Air pushes this piston down to shut the two jaws of a sprue gripper; a spring returns it. Depths are from the face of the cylinder's cap, where the piston stops when open.

- Bore: 18 mm, with its floor at 37 mm, then a guide hole of 8.1 mm to 41 mm. Below that is a slot 12 mm wide, where the jaws' levers stand.
- Jaws: driven by a 3 mm cross pin, 10 mm long, on the axis at 48 mm when open. Each lever is 3.8 mm thick, one on either side of the axis.
- Stroke 12 mm; 127 N at 0.5 MPa.
- Spring: 17 mm outside, standing on the bore's floor; at least 12 mm long when shut.
- Seal: O-ring 14 × 2.
- A ring magnet, 15 × 8 × 3 mm, must ride along for a switch outside, and must not be struck.
- Yearly need: 400.

The magnet must be seen through the wall, so the piston should not draw its field away. Stainless 303 is practically non-magnetic, turns well and stands damp air.

The head is 17.9 mm across and 7 mm long. Its groove has a 14.6 mm root, which leaves 1.7 mm for the 2 mm O-ring, a squeeze of 15 %. Above the head a 7.8 mm boss locates the magnet, which is glued to the head, or the steel cap would hold it back. Sintered magnets vary by 0.1 mm either way, so the magnet's 8 mm hole can come out at 7.9 mm: a boss of 8 mm would be 0.1 mm too thick for it, and this one still has 0.1 mm of play. The boss is 3.5 mm high and the magnet 3 mm, so the boss meets the cap and the magnet does not. When shut, the head leaves the spring 14.5 mm.

Below, an 8 mm rod runs in the guide hole. Its end is milled to a tang 3.8 mm thick, so that the two levers fit beside it in the slot; its rounded edges still run in the guide hole while the jaws are open. The flats are 23 mm long: with the piston fully down they begin just at the slot's roof, and the round rod never reaches the levers. The cross hole is reamed to 2.98 mm, a press fit for the pin.

The part in FreeCAD (millimetres):

```python
"""Gripper piston, upright, with z = 0 at the head's underside; the cap's face is at z = 10.5 when open.

GRIP_ROOF, PISTON_Z and JAW_PIVOT_Z count from the top of the gripper's body, 5 mm above the cap's face.
"""

import FreeCAD as App
import Part
from FreeCAD import Vector

X = Vector(1, 0, 0)
GRIP_STROKE = 12
GRIP_BORE = 18
GRIP_ROOF = -46
PISTON_Z = -15.5
CAP_SPIGOT = 5
JAW_PIVOT_Z = -87
JAW_PIN_UP = 34
TANG_T = 3.8


def turned(*profile):
    """The half section (radius, z) of a round piece."""
    points = [Vector(x, 0, z) for x, z in profile]
    return Part.Face(Part.makePolygon(points + points[:1]))


PISTON_PIN = JAW_PIVOT_Z + JAW_PIN_UP - PISTON_Z
TANG_TOP = GRIP_ROOF - PISTON_Z + GRIP_STROKE
PISTON_GROOVE = (2.2, 4.85, 14.6)  # for an O-ring 14 x 2
MAGNET_BOSS_D = 7.8  # the magnet's hole is 8, give or take 0.1

r, end, top, (low, high, root) = GRIP_BORE / 2 - 0.05, PISTON_PIN - 4, -PISTON_Z - CAP_SPIGOT, PISTON_GROOVE
piston = turned((0, end), (3.5, end), (4, end + 0.5), (4, 0), (r - 0.4, 0), (r, 0.4), (r, low), (root / 2, low), (root / 2, high), (r, high),
                (r, 6.6), (r - 0.4, 7), (MAGNET_BOSS_D / 2, 7), (MAGNET_BOSS_D / 2, top), (0, top)).revolve(Vector(0, 0, 0), Vector(0, 0, 1), 360)
for side in (-1, 1):
    x0 = min(side * TANG_T / 2, side * 5)
    piston = piston.cut(Part.makeBox(5 - TANG_T / 2, 10, TANG_TOP - end, Vector(x0, -5, end)))
piston = piston.cut(Part.makeCylinder(2.98 / 2, 10, Vector(-5, 0, PISTON_PIN), X))

result = piston
Part.show(result)
```
